We need the disc guard for a wet tile saw, 3,000 a year. Datum: the spindle's axis on the outer face of a fixed 2 mm back plate; x forward, y up, z outward.

The 200 mm disc runs at z = 14, clockwise as seen from outside, and the shaft ends at z = 36. The plate's upper edge is an arc of radius 116.9 mm. At (−113, −19) it has a 7.2 mm hole for a pivot, at (118, 4) an M6 nut. A ledge at y = −26, from x = −120 to −130, can stop the opened guard. For a disc change the guard must swing up 90° after one screw is removed. The rail passes at z = −13.

For bevels everything tilts 45° towards the guard's side, about an axis in the disc's plane 105 mm below the spindle. Tiles then reach 37 mm above that axis. A rubber splash flap hangs at the front on an M6 bolt.

The guard is one moulding in PA6-GF30 with 3 mm walls and 1° of draft. Along the crown the bevel is set back outside but not inside, so its wall thins to 1.5 mm; the rim in the disc's plane keeps its 3 mm. It is stiff, and water doesn't rust it.

Inside, its radius of 117 mm leaves 17 mm around the disc for spray to run off. It is 42 mm deep, so the inner face clears the shaft's end by 3 mm. A tail reaches forward to x = 149 and carries the flap.

The lower edge lies 28 mm below the spindle near the plate but rises to 15 mm at the outer face. Tilted, that outer corner is (90 − 28)/√2 = 44 mm above the axis and clears the tile by 7 mm. Without the rise it would be at 35 mm and hit it.

A boss at the pivot takes a heat-set M5 insert, and another at the front guides the thumb screw. A 3 mm skirt laps the plate's edge over the top and rear with 0.1 mm play. It closes the gap there against spray and serves as the stop both shut and open.

The model, in CadQuery:

```python
"""Guard."""

import math

import cadquery as cq

CLEAR = {4: 4.5, 5: 5.5, 6: 6.6, 8: 9, 20: 20.5}  # holes for screws
WALL, DRAFT = 3, 1  # mouldings
GUARD_INSERT = (6, 5, 8)
GUARD_R, GUARD_FACE_R, GUARD_W, GUARD_LOW, TAIL_Y, TAIL_W = 120, 108, 42, 28, 149, 32
GUARD_SCREW, FLAP_BOLT, GUARD_DENT = (118, 4), (4, 16), (-19, 12)
CROWN, RIBBED, CREASES = (57, 123), (150, 170), (18, 61, 86)
GUARD_PIVOT = (-113, -19)
SKIRT_FROM = 40
SKIRT_END = -9


def shape(plane, *corners):
    """A flat outline on the plane through corners (x, y) or (x, y, radius)."""
    wire = cq.Wire.makePolygon([cq.Vector(*c[:2]) for c in corners], close=True)
    for x, y, radius in (c for c in corners if len(c) == 3):
        corner = min(wire.Vertices(), key=lambda v: math.hypot(v.X - x, v.Y - y))
        wire = wire.fillet2D(radius, [corner])
    base = cq.Workplane(plane)
    return base.newObject([wire.moved(base.plane.location)]).toPending()


def turned(*profile, start=0, angle=360):
    """A solid of revolution about z, from corners (radius, z)."""
    solid = shape("XZ", *profile).revolve(angle, (0, 0, 0), (0, 1, 0))
    return solid.rotate((0, 0, 0), (0, 0, 1), start)


def cone(bottom, top, height, point, z=0):
    """An upright cone that stands on the point at height z."""
    return cq.Workplane(obj=cq.Solid.makeCone(bottom, top, height, cq.Vector(*point, z)))


def polar(r, angle):
    return r * math.cos(math.radians(angle)), r * math.sin(math.radians(angle))


def sector(inner, outer, start, end, r, height):
    middle = (start + end) / 2
    return (
        cq.Workplane("XY")
        .moveTo(*polar(inner, start))
        .lineTo(*polar(outer, start))
        .threePointArc(polar(outer, middle), polar(outer, end))
        .lineTo(*polar(inner, end))
        .threePointArc(polar(inner, middle), polar(inner, start))
        .close()
        .extrude(height)
        .edges("|Z")
        .fillet(r)
    )


GUARD_TAIL = [(85, -40), (TAIL_Y, -40), (TAIL_Y, 19, 5), (126, 30, 20), (102, 60), (85, 60)]


def guard_body(wall):
    r, face, wide = GUARD_R - wall, GUARD_FACE_R - wall * 0.6, GUARD_W - wall
    profile = [(0, 0), (r, 0), (r - 0.6, 23 - wall / 4, 8 - wall), (face, wide, 5 - wall), (0, wide)]
    side = shape("XZ", *profile).extrude(40)
    tail = shape("XY", *GUARD_TAIL)
    if wall:
        tail = tail.offset2D(-wall)
    mouth = shape(
        "YZ",
        (-GUARD_LOW, -1),
        (-GUARD_LOW + 1, 23),
        (-15, GUARD_W - WALL),
        (-14.8, GUARD_W + 1),
        (-60, GUARD_W + 1),
        (-60, -1),
    )
    return (
        turned(*profile, angle=180)
        .union(side)
        .union(side.mirror("YZ"))
        .union(tail.extrude(TAIL_W - wall, taper=DRAFT))
        .cut(mouth.extrude(200, both=True))
    )


def guard_dent():
    return cq.Workplane("YZ", origin=(1.4 - GUARD_R, 0, 0)).center(*GUARD_DENT).rect(7, 9).extrude(-40)


seat, _, deep = GUARD_INSERT
cavity = (
    guard_body(WALL)
    .cut(cone(5.5, 5.9, GUARD_W, GUARD_PIVOT))
    .cut(cone(5.6, 6.2, TAIL_W, GUARD_SCREW))
    .cut(cone(11, 11.3, 15, GUARD_SCREW, TAIL_W - WALL))
)
guard = guard_body(0).cut(cavity)

# the skirt
skirt_x, skirt_y = polar(GUARD_R - WALL / 2, SKIRT_FROM)
end_x, end_y = polar(WALL / 2, SKIRT_FROM - 90)
skirt_middle = (SKIRT_FROM + 180) / 2
skirt = (
    cq.Workplane("XY")
    .moveTo(-GUARD_R, SKIRT_END)
    .lineTo(WALL - GUARD_R, SKIRT_END)
    .lineTo(WALL - GUARD_R, 0)
    .threePointArc(polar(GUARD_R - WALL, skirt_middle), polar(GUARD_R - WALL, SKIRT_FROM))
    .threePointArc((skirt_x + end_x, skirt_y + end_y), polar(GUARD_R, SKIRT_FROM))
    .threePointArc(polar(GUARD_R, skirt_middle), (-GUARD_R, 0))
    .close()
    .extrude(-WALL)
)
guard = guard.union(skirt)

# seat of the heat-set insert; beyond it the boss is cored to 2 mm under the skin
insert = (
    turned(
        (0, 0),
        (4.5, 0),
        (4.5, 0.3),
        (seat / 2, 0.3),
        (seat / 2, deep + 0.3),
        (seat / 2 - 0.3, GUARD_W - 4),
        (0, GUARD_W - 4),
    )
    .translate((*GUARD_PIVOT, 0))
    .intersect(guard_body(0).translate((1, 1.5, -2)))
)
guard = guard.cut(insert)

guard = guard.cut(cone(CLEAR[6] / 2 + 0.3, CLEAR[6] / 2, TAIL_W, GUARD_SCREW))
guard = guard.cut(cone(8.5, 8.8, 15, GUARD_SCREW, TAIL_W))  # room for the screw's head
bolt = cq.Workplane("YZ", origin=(TAIL_Y, 0, 0)).center(*FLAP_BOLT).circle(CLEAR[6] / 2).extrude(8, both=True)
guard = guard.cut(bolt).cut(guard_dent())

# creases across the face
front = cq.Workplane("XY", origin=(0, 0, GUARD_W))
creases = (
    front.pushPoints([(0, y) for y in CREASES])
    .rect(2 * GUARD_R, 4)
    .extrude(-0.8)
    .intersect(cq.Workplane("XY", origin=(0, 0, GUARD_W)).circle(GUARD_FACE_R - 3.5).extrude(-0.8))
)
guard = guard.cut(creases)

# the bevel is set back along the crown
crown = [(GUARD_R, 20), (GUARD_R, GUARD_W + 1), (GUARD_FACE_R - 2.6, GUARD_W + 1)]
guard = guard.cut(turned(*crown, start=CROWN[0], angle=CROWN[1] - CROWN[0]))

seam = [(GUARD_R - 0.5, -WALL), (GUARD_R + 1, -WALL), (GUARD_R + 1, 26), (GUARD_R - 1.3, 26)]
for angle in (RIBBED[0] - 2, RIBBED[1]):  # two seams cross the rim, and the bevel between them is ribbed
    guard = guard.cut(turned(*seam, start=angle, angle=2))
steps = [(GUARD_R - 2.9 - 1.8 * k - dr, 26.5 + 3 * k + dz) for k in range(4) for dr, dz in ((0, 0), (0.1, 3))]
ribs = turned(
    *steps, (GUARD_R - 11, 38.5), (GUARD_R - 4, 26.5), start=RIBBED[0], angle=RIBBED[1] - RIBBED[0]
)
guard = guard.union(ribs)

# the way that the disc turns
arrow = sector(41, 44, 72, 116, 0.5, 0.6).union(shape("XY", (10, 36), (20, 37), (14, 46)).extrude(0.6))
guard = guard.union(arrow.translate((0, 0, GUARD_W)))

result = guard
```
